Design the output shaft of a small gear motor. Positions are from the mounting face, rearward positive.

The tip is at −17.5. Users' hubs grip the last 8 mm with a ten-tooth serration, 4.6 mm over the teeth, with 60° grooves 0.5 mm deep. A bronze bush with an 8.00 mm bore supports the shaft from −1.6 to 6.4. A DIN 471 ring, 8 × 0.8, sits in front with its rear face at −1.9. A 0.3 mm shim lies at each end of the bush, with 0.1 mm of float before the carrier. The planet carrier starts at 6.8 and ends at 10.3. Its socket is 5.96 mm square, with corners on a 7.945 mm circle. A gear turns just behind 10.3, so nothing may pass that plane.

Torque is 0.69 N m at 88 rpm and 4.46 N m at stall, either way. Add 45 N sideways at −10, 25 N pull and 100 N push. Rock at the tip should stay under 0.1 mm. We make 50,000 a year and cannot roll serrations.

The serration's root is the weak section. At 3.6 mm, stall gives 16 × 4,460 / (π × 3.6³) = 487 MPa of shear, so I take 42CrMo4 at 45 HRC.

The header forms the thin tip and the square with little waste. Step and groove are turned and the serration is milled. Its grooves keep full depth for 8.8 mm, enough for the hub, and run out before they reach the step. A 0.4 mm fillet eases the step.

The journal is ground to 7.985 mm after hardening. Its 0.015 mm of play becomes about 0.08 mm at the tip.

A 6 mm square enters the carrier 0.04 mm tight, up to a shoulder. With 3 mm of bearing length its flats see 3 × 4,460 / (4 × 3 × 2.63²) = 161 MPa at stall. The end stops at 10.2, clear of the gear behind.

The part in CadQuery (millimetres):

```python
"""Output shaft. One piece from the tip at z = 0: spline, 8 mm step and journal, and the carrier's square behind a shoulder."""

from math import radians, tan
import cadquery as cq

PILOT_H = 1.6
SHAFT_D, SHAFT_PLAY = 8, 0.015  # 0.05 of rock at the rated load's place, 0.08 at the tip
TIP_AT, STEP_AT, SHAFT_EDGE, STEP_EDGE, STEP_BLEND = -17.5, -7.5, 0.4, 0.2, 0.4
SPLINE_D, SPLINE_TEETH, SPLINE_DEPTH, SPLINE_ANGLE = 4.6, 10, 0.5, 60
SPLINE_RUN_OUT = 1.2
SQUARE_W = 6
BUSH_L = 8
SHIM_T = 0.3
CLIP_T, CLIP_GROOVE_D, CLIP_GROOVE_W = 0.8, 7.6, 0.9  # DIN 471, 8 x 0.8
END_FLOAT = 0.1
SIDE_PLAY = 0.1  # the shaft ends this far short of the carrier's rear face
OUTPUT_CARRIER_T = 2.5
CARRIER_HUB_L = 1
BUSH_END_AT = BUSH_L - PILOT_H
SEAT_AT = BUSH_END_AT + SHIM_T + END_FLOAT
CLIP_AT = -PILOT_H - SHIM_T - CLIP_T
CARRIER_3_AT = SEAT_AT + CARRIER_HUB_L
SHAFT_END_AT = CARRIER_3_AT + OUTPUT_CARRIER_T - SIDE_PLAY


def slope(height, angle):
    return height * tan(radians(angle))


def spline_groove(length):
    """One groove of the output serration, on +x; it ends in the cutter's cone."""
    floor, depth = SPLINE_D / 2 - SPLINE_DEPTH, 2 * SPLINE_DEPTH
    half = slope(depth, SPLINE_ANGLE / 2)
    groove = (
        cq.Workplane("XY")
        .polyline([(floor, 0), (floor + depth, -half), (floor + depth, half)])
        .close()
        .extrude(length)
    )
    run_out = (
        cq.Workplane("XY", origin=(0, 0, length))
        .polyline([(floor, 0), (floor + depth, 0), (floor + depth, half)])
        .close()
        .revolve(180, (0, 0, 0), (1, 0, 0))
    )
    return groove.union(run_out)


r, tip_r = (SHAFT_D - SHAFT_PLAY) / 2, SPLINE_D / 2
step, groove_end, shoulder, length = (x - TIP_AT for x in (STEP_AT, CLIP_AT + CLIP_T, SEAT_AT, SHAFT_END_AT))
groove_start = groove_end - CLIP_GROOVE_W
shaft = (
    cq.Workplane("XZ")
    .moveTo(0, 0)
    .lineTo(tip_r - SHAFT_EDGE, 0)
    .lineTo(tip_r, SHAFT_EDGE)
    .lineTo(tip_r, step - STEP_BLEND)
    .tangentArcPoint((STEP_BLEND, STEP_BLEND))
    .lineTo(r - STEP_EDGE, step)
    .lineTo(r, step + STEP_EDGE)
    .lineTo(r, groove_start)
    .lineTo(CLIP_GROOVE_D / 2, groove_start)
    .lineTo(CLIP_GROOVE_D / 2, groove_end)
    .lineTo(r, groove_end)
    .lineTo(r, length - SHAFT_EDGE)
    .lineTo(r - SHAFT_EDGE, length)
    .lineTo(0, length)
    .close()
    .revolve(360, (0, 0, 0), (0, 1, 0))
)

groove = spline_groove(step - SPLINE_RUN_OUT)
for i in range(SPLINE_TEETH):
    shaft = shaft.cut(groove.rotate((0, 0, 0), (0, 0, 1), i * 360 / SPLINE_TEETH))

around_square = (
    cq.Workplane("XY", origin=(0, 0, shoulder))
    .circle(SHAFT_D)
    .rect(SQUARE_W, SQUARE_W)
    .extrude(length - shoulder)
)

result = shaft.cut(around_square)
```
